A drone's leg is held by a split collar that is opened and closed by hand, without tools. Your part is the hand lever. It turns on a steel cross dowel, 6 mm across and 12 long; take the dowel's axis as zero. An M4 screw is threaded into the dowel's middle at right angles, ends inside it, 1.4 mm past its axis, and pulls the collar's far lug. The lever presses on a steel washer, 12 mm across, round that screw, in a pocket 12.6 mm wide.

Closing should take up at least 1 mm and end with 250 N in the screw, for no more than 40 N of finger force. It must stay shut under vibration, and the screw must not foul as the lever swings half a turn. Wet, sunny, sometimes icy. Numbers: 100 a year.

An eccentric does the work: a 6 mm radius set 0.8 mm off the dowel. From half a turn open to shut, the distance from dowel to washer grows from 5.2 to 6.6 mm, so it draws 1.4.

To stay shut, the cam ends in a flat cut 0.2 mm deep. The lever passes a crest and drops back by about 0.18 mm, and vibration would have to lift it over again. The flat spreads 250 N over some 23 mm², or 11 MPa, which printed PA12 stands.

The lever is 26 mm long, and the finger pushes at 25 mm. The screw pulls hardest at the crest: with the screw set so that 1.1 mm of the draw takes up slack, the last 0.3 mm builds the 250 N, and the crest, 0.18 mm higher, sees some 400 N. With friction of 0.2 at cam and dowel that needs about 0.85 N·m, or 34 N of finger force, and opening takes 39 N. That is why the flat is so shallow: behind one 0.3 mm deep the crest would stand 0.26 mm higher than the flat and see some 470 N, and the finger would need 41 N to shut the lever, 1 N too much, and 48 N to open it. The lever's arm is 9 mm wide and the cam 12. A 4.5 mm slot through the cam lets the screw pass during the whole swing. The dowel's bore is 6.2 mm.

CAD program (build123d, mm):

```python
"""Leg lever. Shut, about the dowel that it turns on; the flat of its cam looks down."""

from build123d import *

CUT = Mode.SUBTRACT
TO_Y = Rot(-90, 0, 0)
ON_XZ = Plane.XZ.location
CLEAR = {2: 2.2, 2.2: 2.6, 2.9: 3.4, 3: 3.4, 4: 4.5, 5: 5.5, 6: 6.6}
CAM_R, CAM_OFFSET, CAM_FLAT, CAM_W, LEVER_L = 6, 0.8, 0.2, 12, 26  # the lever's cam draws the lugs together by 1.4, and drops past its crest onto a flat; one 0.3 deep would take 41 N to shut
CAM_DOWEL = 6


def block(x, y, z, mode=Mode.ADD):
    """A box between the given limits."""
    with Locations((min(x), min(y), min(z))):
        Box(abs(x[1] - x[0]), abs(y[1] - y[0]), abs(z[1] - z[0]), align=(Align.MIN,) * 3, mode=mode)


def rounded(points):
    """A polygon from (x, y) or (x, y, corner radius)."""
    with BuildSketch() as sketch:
        with BuildLine():
            Polyline(*[p[:2] for p in points], close=True)
        make_face()
        for p in points:
            if len(p) > 2 and p[2]:
                fillet(sketch.vertices().sort_by_distance((*p[:2], 0))[0], p[2])
    face = sketch.face()
    return face if face.normal_at().Z > 0 else -face


CAM_RISE = CAM_R + CAM_OFFSET - CAM_FLAT

top = CAM_R - CAM_OFFSET
with BuildPart() as lever:
    with Locations(Pos(0, 0, -CAM_OFFSET) * TO_Y):
        Cylinder(CAM_R, CAM_W)
    extrude(ON_XZ * rounded([(0, top), (10, top - 1, 20), (LEVER_L, 1, 1), (LEVER_L, -1.6, 1), (10, 0, 6), (0, -3)]), CAM_W / 2 - 1.5, both=True)
    block((-CAM_R, CAM_R), (-CAM_W, CAM_W), (-CAM_RISE, -2 * CAM_R), CUT)
    block((-2 * CAM_R, CLEAR[4] / 2), (-CLEAR[4] / 2, CLEAR[4] / 2), (-2 * CAM_R, 2 * CAM_R), CUT)
    with Locations(TO_Y):
        Cylinder(CAM_DOWEL / 2 + 0.1, CAM_W, mode=CUT)

result = lever.part
```
